When a picking robot's telescopic shaft runs out to its full length, a metal slider meets a metal guide block. Put something between them that softens the blow.

Both blocks have the same three-lobed outline: a 17.5 mm radius core with lobes of 11 mm radius centred 23 mm from the shaft's axis, 120° apart. The slider's flat underside is the datum, and the buffer travels with it. Through the middle passes a 22 mm tube fixed to the slider. Through each lobe passes a 14 mm rail, along which the slider runs at every pick, so the buffer must not drag on it.

The worst case is a fall with the brakes released: about 8 J, with a force estimated at 2.7 kN. Each millimetre of height is taken from the stroke. One per robot, 120 a year, in a dry hall.

Eight joules need some travel, and a flat pad over the whole contact face gives some without extra parts. I have the buffer cut by water jet from 10 mm rubber sheet of 60 Shore A, as a laser chars and tapers rubber this thick; for 120 a year no mould or punch is worth making.

It copies the lobed outline, so it uses all the area there is and doesn't overhang either block. About 1,035 mm² remains round the holes, and 2.7 kN on that is 2.6 MPa. But the pad as drawn won't hold the force to 2.7 kN: even a spring of constant rate would need 2 × 8 J / 2.7 kN = 5.9 mm of travel for that, and rubber stiffens as it is squeezed. I reckon on about 4.7 kN, or 4.5 MPa, with the pad squeezed by 4.6 mm. Before any are cut, the shaft and its joints must be shown to bear 4.7 kN; if they can't, the pad has to be about 20 mm thick. The work zone ends only 10 mm short of the buffer, so the 22 mm tube must then be 10 mm longer too, which lifts the slider and keeps the stroke. The 10 mm thickness is a compromise between a softer stop and lost stroke; the fall has to be tested.

The middle hole is 23 mm and the three outer ones 15 mm, which leaves 0.5 mm all round each tube, so the rubber doesn't rub on the rails as the slider runs. The pad is glued to the slider's underside; screws would put metal heads in the contact face.

The part in OpenSCAD (millimetres):

```openscad
// Slider buffer.

$fn = 96;

THIRDS = [0, 120, 240];
COLLAR_AF = 30.6;
RAIL_R = 23;
RAIL_D = 14;
LOBE_R = 11;
QUILL_D = 22;
BUFFER_T = 10;    // thickness
BUFFER_PLAY = 1;  // how much wider the holes are than the tubes in them
FILLET_R = 5.5;
eps = 0.01;

module drilled(d, depth) {
    translate([0, 0, -depth - eps])
        cylinder(d = d, h = depth + 2 * eps);
}

// The three-lobed outline of the telescope's blocks.
module lobes() {
    offset(r = -FILLET_R) offset(delta = FILLET_R)
        union() {
            circle(r = COLLAR_AF / 2 + 2.2);
            for (t = THIRDS)
                rotate(t)
                    hull() {
                        circle(r = LOBE_R);
                        translate([RAIL_R, 0]) circle(r = LOBE_R);
                    }
        }
}

module rubber() {
    difference() {
        translate([0, 0, -BUFFER_T])
            linear_extrude(height = BUFFER_T)
                lobes();

        drilled(QUILL_D + BUFFER_PLAY, BUFFER_T);
        for (t = THIRDS)
            rotate(t)
                translate([RAIL_R, 0, 0])
                    drilled(RAIL_D + BUFFER_PLAY, BUFFER_T);
    }
}

rubber();
```
